- One of three parallel guide rods on which a window robot's carriage slides sideways.
- Runs in plastic bushes with a bore of 8.05 mm.
- Held between two end blocks whose inner faces stand 310 mm apart. Each has a seat 7 mm deep, 8 mm wide (8.4 for the third rod), with a 3.5 mm web behind it and a clearance hole for an M4 x 12 screw from outside.
- Load: 56 N across the rod with the carriage at mid-span, its share when the climbing drive stalls.
- Slides at 30 mm/s, wetted by wash water, with no regular oiling.
- 15 a year.

Water and dry plastic bushes call for a smooth rod that does not rust, so I take bright bar of stainless 304. It is sawn, faced and tapped at both ends, then ground to 7.96 mm, which leaves 0.09 mm of play in the bushes.

The length is 310 plus two seats of 7, so 324 mm. Both ends bottom in their seats, and the rods thereby set the distance between the blocks. The M4 threads are 11 mm deep; the screws enter 8.5. A 0.4 mm chamfer leads the rod into bushes and seats without cutting them.

At mid-span 56 N bends it with 56 x 310 / 4 = 4,340 N mm. Over 49.5 mm³ that is 88 MPa, with about 0.9 mm of sag if the ends are taken as free to tilt. That is acceptable in a stall.

CAD program (OpenSCAD, mm):

```openscad
// Cross rod.

$fn = 96;

ROD_D = 8;
ROD_PLAY = 0.04;
ROD_SEAT = 7;
ROD_TAP = 11;
ROD_TIP = 0.4;
BLOCK_X = 155;
PITCH = [[2, 0.4], [3, 0.5], [4, 0.7], [5, 0.8], [6, 1], [8, 1.25]];
eps = 0.01;

span = 2 * BLOCK_X;
length = span + 2 * ROD_SEAT;

// A hole down from the origin.
module bore(d, depth) {
    translate([0, 0, -depth])
        cylinder(d = d, h = depth + eps);
}

function pilot_depth(size, depth) = depth + 2.5 * lookup(size, PITCH);

// A blind tapped hole and the pilot hole under it.
module tapped(size, depth) {
    bore(size, depth);
    bore(size - lookup(size, PITCH), pilot_depth(size, depth));
}

// A round bar along z, centred, with both ends chamfered.
module bar(r, l, tip) {
    rotate_extrude()
        polygon([
            [0, -l / 2],
            [r - tip, -l / 2],
            [r, -l / 2 + tip],
            [r, l / 2 - tip],
            [r - tip, l / 2],
            [0, l / 2]
        ]);
}

difference() {
    bar((ROD_D - ROD_PLAY) / 2, length, ROD_TIP);
    for (a = [0, 180])
        rotate([a, 0, 0])
            translate([0, 0, length / 2])
                tapped(4, ROD_TAP);
}
```
